In a hand mixer, one worm on the motor's shaft drives two wheels on upright spindles. This part holds motor and spindles in line. Datum: midway between the spindles on the housing's underside; x toward the motor, z up; mm.

- Motor: face at x 23, axis at z 30, spigot 15.9 across, two M3 threads 43 apart, level with the axis.
- Worm: 7.8 across, reaching forward to x -7.
- Spindles: 11.8 across, at y ±17.3. Their shoulders run at z 25.5; a washer and circlip hold them from below, at z 7.3.
- Wheels: 30.7 across, teeth from z 26 up.
- Rubber caps: they take lugs 12 by 2.5, centred at x 2, z 19.25, with tips at y ±33.
- Load: 118 N along the worm at either wheel when a beater jams.
- The mesh runs in grease, which should stay near it.
- 200,000 a year.

Gear centres must hold while 118 N pushes a wheel along the worm, so spindles and motor belong on one stiff metal part. Zinc die casting gives thin walls and cored holes at this volume; the two bores are then reamed to 12 mm in one jig, which fixes their centres together.

Each sleeve is 18 mm long with a wall of about 2.2 mm, and its ends are the thrust faces for shoulder and washer. A 2.5 mm web joins the sleeves and runs out into both lugs. At the motor it meets an upright flange 2.8 mm thick, with the spigot's seat and two clearance holes.

Three ribs, 7 mm high from the underside of the web, close a well under the worm and hold grease there. They end 1 mm below the teeth. Two of them also stiffen the web between sleeves and flange.

The model, in CadQuery:

```python
"""Gear frame."""

from math import cos, radians, sin
import cadquery as cq

PLAY = 0.2
MODULE = 1
TEETH = 27
STARTS = 2
HELIX = 20
WHEEL_R = MODULE * TEETH / cos(radians(HELIX)) / 2
WORM_R = MODULE * STARTS / sin(radians(HELIX)) / 2
AXIS_Z, BEATER_Y = 30, WHEEL_R + WORM_R
SOCKETS = [(0, -BEATER_Y), (0, BEATER_Y)]
SLEEVE_BORE = 12
SLEEVE_D = 16.4
SLEEVE_Z = (7.5, 25.5)
WEB_Z, WEB_T, FRAME_RIB, FRAME_RIB_H, FLANGE_H, FLANGE_T, ZINC_DRAFT = 18, 2.5, 2.2, 7, 23, 2.8, 1
MOTOR_X = 23
MOTOR_W = 50
MOTOR_HOLES = 43
SPIGOT_D = 16
LUG_X = (2, 75)
LUG_W = 12
LUG_Y = 33


def turned(*outline):
    """A solid of revolution about z, from its (r, z) corners."""
    return cq.Workplane("XZ").polyline(outline).close().revolve(360, (0, 0, 0), (0, 1, 0))


def flange_holes():
    """The seat for the motor's spigot, and clearance for its two M3 screws."""
    return (
        cq.Workplane("YZ", origin=(MOTOR_X, 0, AXIS_Z))
        .circle(SPIGOT_D / 2)
        .rarray(MOTOR_HOLES, 1, 2, 1)
        .circle(3.4 / 2)
        .extrude(-FLANGE_T)
    )


front = LUG_X[0] - LUG_W / 2
web = cq.Workplane("XY", origin=(front, 0, WEB_Z))
frame = (
    web.box(MOTOR_X - front, MOTOR_W - 2, WEB_T, centered=(False, True, False))
    .union(web.box(LUG_W, 2 * LUG_Y, WEB_T, centered=(False, True, False)))
    .edges("|Z")
    .fillet(1)
)

# motor flange
flange = (
    cq.Workplane("XY", origin=(MOTOR_X, 0, WEB_Z))
    .placeSketch(cq.Sketch().rect(2 * FLANGE_T, MOTOR_W + 3).vertices().fillet(1))
    .extrude(FLANGE_H, taper=ZINC_DRAFT)
)

# three ribs close a grease well under the worm
side_ribs = (
    cq.Workplane("XY", origin=(MOTOR_X / 2, 0, WEB_Z))
    .pushPoints(SOCKETS)
    .rect(MOTOR_X, FRAME_RIB)
    .extrude(FRAME_RIB_H, taper=ZINC_DRAFT)
)
front_rib = (
    cq.Workplane("XY", origin=(front + FRAME_RIB, 0, WEB_Z))
    .rect(FRAME_RIB, 2 * BEATER_Y)
    .extrude(FRAME_RIB_H, taper=ZINC_DRAFT)
)
frame = frame.union(flange).union(side_ribs).union(front_rib)

# the motor's face is flat
frame = frame.cut(
    cq.Workplane("XY", origin=(MOTOR_X, 0, WEB_Z))
    .box(4 * FLANGE_T, 2 * MOTOR_W, 4 * FLANGE_H, centered=(False, True, True))
)

r, (z0, z1) = SLEEVE_D / 2, SLEEVE_Z
sleeve = turned((0, z0), (r - 0.2, z0), (r, WEB_Z), (r - 0.2, z1), (0, z1))
for x, y in SOCKETS:
    frame = frame.union(sleeve.translate((x, y, 0)))

# the roots of flange, ribs and sleeves on the web, inside its outline
roots = cq.selectors.BoxSelector(
    (front + 0.1, -(MOTOR_W / 2 - 1.1), WEB_Z + WEB_T - PLAY),
    (MOTOR_X - 0.1, MOTOR_W / 2 - 1.1, WEB_Z + WEB_T + PLAY),
)
frame = frame.edges(roots).fillet(0.5)

bores = cq.Workplane("XY").pushPoints(SOCKETS).circle(SLEEVE_BORE / 2).extrude(AXIS_Z)
result = frame.cut(bores).cut(flange_holes())
```
